Please design the front pane of a hinged laboratory hood. Users watch the work through it, lift the hood by it with up to 50 N, and must be shielded from a UV-C lamp inside.

The datum is the middle of the base's front face, at bench level. The hood's acrylic shell is 4 mm thick and 520 mm wide. Its top is at z = 411, with 60 mm shoulders, and its walls end at z = 90. Its front edge lies 1 mm ahead of the base's face.

Below z = 90 the pane may hang in front of the base, but stay above z = 15. That face has a dish 10 mm deep between z = 27 and 85. In the dish, an air inlet runs from x = -195 to -20 at z = 65.5 to 72.5, and must keep breathing. We build 150 machines a year.

Tinted acrylic shows the deck, stops UV-C, and cements directly to the acrylic shell. A 4 mm sheet matches the shell's edge, which gives a joint 4 mm wide and about 1.1 m long. The pane stays flat, so laser cutting makes it complete.

Its upper outline follows the shell: 520 mm wide, with 60 mm shoulders. Below z = 90 it narrows to 510 mm and becomes a skirt.

On the left the skirt ends at z = 61. It hides the air inlet from the front, while air rises behind it through the 11 mm between pane and dish floor. Fingertips can hook under this edge, so it is also the handle.

On the right the skirt reaches down to z = 27 and covers the dish. A sloping step between x = 28 and 66 joins the two heights. Its corners have 15 mm radii, so that no sharp notch starts a crack when the hood is lifted. The two inner corners at x = -255 and 255 on z = 90, where the pane narrows to the skirt, would be such notches too if they were left sharp. Each has a radius of 2 mm, for which the 5 mm ledge has room.

The part in build123d (millimetres):

```python
"""Hood front."""

import math
from build123d import *

PX = (1, 0, 0)
NY = (0, -1, 0)
SIDES = (-1, 1)
HALF = 260
DECK_Z = 90
HOOD_T = 4
HOOD_TOP = 411
HOOD_R = 60
HOOD_Y0 = -1
FLAP_HALF, FLAP_HIGH, FLAP_LOW, FLAP_STEP = 255, 61, 27, (28, 66)  # the front's skirt: short on the left, long on the right


def middle(span):
    return (span[0] + span[1]) / 2


def front(y):
    """The sketch plane at y, in which x is x and y is the height; it looks forward."""
    return Plane((0, y, 0), PX, NY)


def patch(us, vs, radius=0.0, mode=Mode.ADD):
    """A rectangle in the open sketch, from its two spans."""
    with Locations((middle(us), middle(vs))):
        if radius:
            RectangleRounded(abs(us[1] - us[0]), abs(vs[1] - vs[0]), radius, mode=mode)
        else:
            Rectangle(abs(us[1] - us[0]), abs(vs[1] - vs[0]), mode=mode)


def corners(sketch, *spots):
    """The corners of the open sketch that lie at these spots."""
    return [min(sketch.vertices(), key=lambda v: math.dist((v.X, v.Y), spot)) for spot in spots]


def arch(half, z0, top, radius, mode=Mode.ADD):
    """The case's section in the open sketch: square below, with two round shoulders. Upside down if top lies under z0."""
    way = math.copysign(1, top - z0)
    patch((-half, half), (z0, top - way * radius), mode=mode)
    patch((radius - half, half - radius), (z0, top), mode=mode)
    with BuildSketch(mode=Mode.PRIVATE) as shoulders:
        with Locations(*[(s * (half - radius), top - way * radius) for s in SIDES]):
            Circle(radius)
        patch((-half, half), (z0, top), mode=Mode.INTERSECT)
    add(shoulders.sketch, mode=mode)


with BuildPart() as pane:
    with BuildSketch(front(HOOD_Y0)) as outline:
        arch(HALF, DECK_Z, HOOD_TOP, HOOD_R)
        with BuildLine():
            Polyline((-FLAP_HALF + 38, FLAP_HIGH), (FLAP_STEP[0], FLAP_HIGH), (FLAP_STEP[1], FLAP_LOW), (FLAP_HALF - 58, FLAP_LOW))
            RadiusArc((FLAP_HALF - 58, FLAP_LOW), (FLAP_HALF, FLAP_LOW + 58), -58)
            Polyline((FLAP_HALF, FLAP_LOW + 58), (FLAP_HALF, DECK_Z), (-FLAP_HALF, DECK_Z))
            TangentArc((-FLAP_HALF + 38, FLAP_HIGH), (-FLAP_HALF, DECK_Z), tangent=(-1, 0))
        make_face()
        fillet(corners(outline, (FLAP_STEP[0], FLAP_HIGH), (FLAP_STEP[1], FLAP_LOW)), 15)
        fillet(corners(outline, *[(s * FLAP_HALF, DECK_Z) for s in SIDES]), 2)  # where the pane narrows to the skirt
    extrude(amount=HOOD_T, dir=NY)

result = pane.part
```
